On a survey drone, the satellite antenna and two radios stand clear of the power wiring on a mast that leans 15° forward. Design the mast itself. Distances run along its axis from the lower end.

- Both end sockets and the radio case are made for a round 16 mm outside diameter. The sockets' floors are 172 mm apart.
- The lower socket grips the first 26 mm, the upper one the last 17 mm. An M3 bolt crosses each, at 13 and 163 mm, both square to the plane of the lean.
- The antenna's 3 mm lead runs down inside, past both bolts.
- Three 1 mm cores from each radio enter at 49 mm, one set from each side, parallel to the bolts. They must not chafe.
- People bump the antenna: 30 N from any side, 190 mm up.
- Yearly need: 50.

A round 16 mm outside and leads running inside point to stock tube: 6061-T6 with a 1 mm wall, sawn to 172 mm, cross-drilled in a jig and anodised. The 14 mm bore leaves room for the antenna lead beside a 3 mm bolt.

The knock is largest at the lower socket's mouth, 30 N x 164 mm = 4.9 N m, or 30 MPa. The weakest section is higher up, where the radio leads enter. A 5 mm hole through both walls at 49 mm leaves about 96 mm³ of section modulus for a sideways knock: 30 x 141 / 96 = 44 MPa. The alloy yields near 276 MPa, so the thin wall stays even with the stress concentration at the hole.

The 5 mm lead holes take rubber grommets with a 3 mm bore, enough for three cores. The bolt holes are 3.2 mm and lie in the same direction, so one jig position drills all three.

The model, in build123d:

```python
"""Mast."""

from build123d import *

BOARD_HOLE = 3.2
MAST_D = 16
MAST_WALL = 1
MAST_L = 172
MAST_BOLTS = (13, 163)
MAST_LEAD_AT = 49
MAST_LEAD_HOLE = 5
UP = (Align.CENTER, Align.CENTER, Align.MIN)
CUT = Mode.SUBTRACT
LEFT = Rot(-90, 0, 0)


def washer(outside, bore, thickness):
    with BuildPart() as part:
        Cylinder(outside / 2, thickness, align=UP)
        Cylinder(bore / 2, thickness, align=UP, mode=CUT)
    return part.part


with BuildPart() as mast:
    add(washer(MAST_D, MAST_D - 2 * MAST_WALL, MAST_L))
    with Locations(*[Pos(0, 0, s) * LEFT for s in MAST_BOLTS]):
        Cylinder(BOARD_HOLE / 2, MAST_D + 1, mode=CUT)
    with Locations(Pos(0, 0, MAST_LEAD_AT) * LEFT):
        Cylinder(MAST_LEAD_HOLE / 2, MAST_D + 1, mode=CUT)

result = mast.part
```
